A robot joint's brake works by lifting pins into the path of a toothed ratchet. Two pins sit in one sliding plate and meet opposite teeth. Design the pin.

- Plate: aluminium, 4 mm thick, with a reamed 5.00 mm hole for each pin. It lifts 2.2 mm to brake.
- Ratchet: 1.5 mm thick. With the brake released, its underside is 3.3 mm above the plate's top.
- Released, the pin clears the ratchet by at least 0.5 mm. Engaged, it overlaps the teeth by at least 1 mm.
- Below the released plate there are 2.4 mm of free height.
- Load across each pin: 80 N steady, after a blow of 0.2 J shared by the two.
- The pin must not work loose or creep upward in its hole.
- Dry, inside a closed housing.
- 12,000 a year.

Steady load is no problem: 80 N on a 5 mm shank is 4 MPa in shear. The blow is what counts, because a tooth edge lands on little more than a millimetre of the pin's length. That calls for a hard skin on a tough core, so the steel is 16MnCr5, case hardened.

The shank is 6.4 mm long and stands 2.4 mm above the plate. That leaves 0.9 mm to the ratchet when released. Lifted by 2.2 mm, it overlaps the teeth by 1.3 mm.

A 5.03 mm shank gives a 0.03 mm press fit. The 6.6 mm head stops against the plate's underside, so it sets the height without a gauge and keeps the pin from creeping up. At 1.5 mm thick it leaves 0.9 mm free below.

The shank's top end goes into the hole first. Left square, its hard edge, 0.03 mm over size, would shave the aluminium on the way in, and the press fit would lose grip. So that end has a 0.2 mm chamfer: it enters at 4.63 mm, and 1.1 mm of full shank still overlaps the teeth.

A plain headed shape at 12,000 a year suits cold heading. Only the shank is ground, for the press fit.

CAD program (CadQuery, mm):

```python
"""Catch pin, head down. z = 0 is the plate's underside, where the head seats."""

import cadquery as cq

PLATE_T = 2
SLIDER_T = 4
GUIDE_LENGTH = 8.6
BRAKE_STROKE = 2.2
PIN_GAP = 0.9
SLIDER_Z = PLATE_T + GUIDE_LENGTH - SLIDER_T - BRAKE_STROKE  # released: the arm is running
RATCHET_Z = 11.7
CATCH_HOLE = 5
PRESS = 0.03
CATCH_PIN = dict(d=CATCH_HOLE + PRESS, length=RATCHET_Z - PIN_GAP - SLIDER_Z, head=6.6, head_t=1.5, lead=0.2)  # lead: chamfer that guides the shank into the plate's hole

result = (
    cq.Workplane("XY")
    .circle(CATCH_PIN["head"] / 2)
    .extrude(-CATCH_PIN["head_t"])
    .faces(">Z")
    .workplane()
    .circle(CATCH_PIN["d"] / 2)
    .extrude(CATCH_PIN["length"])
    .faces(">Z")
    .edges()
    .chamfer(CATCH_PIN["lead"])
)
```
